Design the cross member that carries a vacuum baseplate in a welded, painted steel cabinet frame. Each cabinet has two, front and rear, and one part must serve both places: 50 a year.

Datum: middle of the length, centre line of the top face. The ends weld to side rails whose inner faces are 934 apart; these rails are 30 high and flush on top. The baseplate lies on the top face and is held from below by two M8 bolts, 13 across flats, at x = 140 and 320. At the rear, a guide's sole plate takes four M6 screws from above at x = -75 and -41, y = ±14. At the front, a guard takes two M5 screws in the +y side at x = 230 and 362, 15 below the top.

Pumps hang off-centre, so each member sees 1200 N down at x = 75.

The member must be flush with 30 high rails, stiff enough over 934, and open to bolts from below. I saw it from 50 x 30 x 3 box section in S235, which welds and paints with the frame.

Each M8 bolt passes a 9 hole in the top wall. Below it, a 20 hole in the bottom wall lets in the head and a socket, so the head bears inside on the top wall and doesn't crush the tube.

That is also the weakest section. With 1200 N at x = 75, the near end carries 696 N, and at the bolt 327 from that end the moment is 228 N m. The drilled section has about 2600 mm³, which gives some 87 MPa against a yield of 235.

The M6 holes are tapped in the top wall and the M5 holes in one side. Drilling both sets in every piece makes front and rear the same part.

CAD program (build123d, mm):

```python
"""Bearer. The origin is the middle of the tube's length and section, 15 below the top face; z points up."""

from math import hypot
from build123d import *

TUBE, TUBE_WALL, TOP_RAIL_H = 50, 3, 30
FRAME_X = 517
JAR_X = 230
JAR_Y = 370
BEARER_OFF, BASEPLATE_BOLT_X = 205, 90
X, Y, Z = Vector(1, 0, 0), Vector(0, 1, 0), Vector(0, 0, 1)


def corners(w, h, at=(0, 0), r=0):
    return [(at[0] + i * w / 2, at[1] + j * h / 2, r)[: 3 if r else 2] for i, j in ((-1, -1), (1, -1), (1, 1), (-1, 1))]


CUT = Mode.SUBTRACT
SKETCH_PLANES = {"x": (Plane.YZ, X), "y": (Plane.XZ, Y), "z": (Plane.XY, Z)}


def outline(points, plane=Plane.XY):
    """A sketch through (u, v) corners; a third number rounds that corner."""
    with BuildSketch(plane) as sketch:
        Polygon(*[p[:2] for p in points], align=None)
        for radius in sorted({p[2] for p in points if len(p) == 3}):
            fillet([corner for corner in sketch.vertices() if any(p[2:] == (radius,) and hypot(corner.X - p[0], corner.Y - p[1]) < 1e-4 for p in points)], radius)
    return sketch.sketch


def sketch_plane(axis, at):
    plane, way = SKETCH_PLANES[axis]
    return Plane(way * at, x_dir=plane.x_dir, z_dir=plane.z_dir)


def prism(points, start, end, axis="z", mode=Mode.ADD):
    """Extrudes an outline along an axis. Points are (y, z) along x, (x, z) along y and (x, y) along z."""
    extrude(outline(points, sketch_plane(axis, start)), end - start, dir=SKETCH_PLANES[axis][1], mode=mode)


def boss(d, start, end, at=((0, 0),), axis="z", mode=Mode.ADD):
    with BuildSketch(sketch_plane(axis, start)) as sketch:
        with Locations(*at):
            Circle(d / 2)
    extrude(sketch.sketch, end - start, dir=SKETCH_PLANES[axis][1], mode=mode)


def holes(d, start, end, at=((0, 0),), axis="z"):
    boss(d, start, end, at, axis, CUT)


def box_tube(w, h, wall, start, end, axis):
    prism(corners(w, h, r=wall + 1), start, end, axis)
    prism(corners(w - 2 * wall, h - 2 * wall, r=1), start, end, axis, CUT)


INNER_X = FRAME_X - TUBE
SOLE_AT = (-15, JAR_Y + BEARER_OFF)
SOLE_SCREWS = corners(34, 28, (-43, 0))
GUARD_SCREW_X = (JAR_X, 362)

with BuildPart() as part:
    box_tube(TUBE, TOP_RAIL_H, TUBE_WALL, -INNER_X, INNER_X, "x")
    for d, end in ((9, TOP_RAIL_H), (20, 0)):
        holes(d, -TOP_RAIL_H, end, [(JAR_X + s * BASEPLATE_BOLT_X, 0) for s in (-1, 1)])
    holes(6, 0, TOP_RAIL_H, [(SOLE_AT[0] + x, y) for x, y in SOLE_SCREWS])
    holes(5, 0, TUBE, [(x, 0) for x in GUARD_SCREW_X], "y")

result = part.part
```
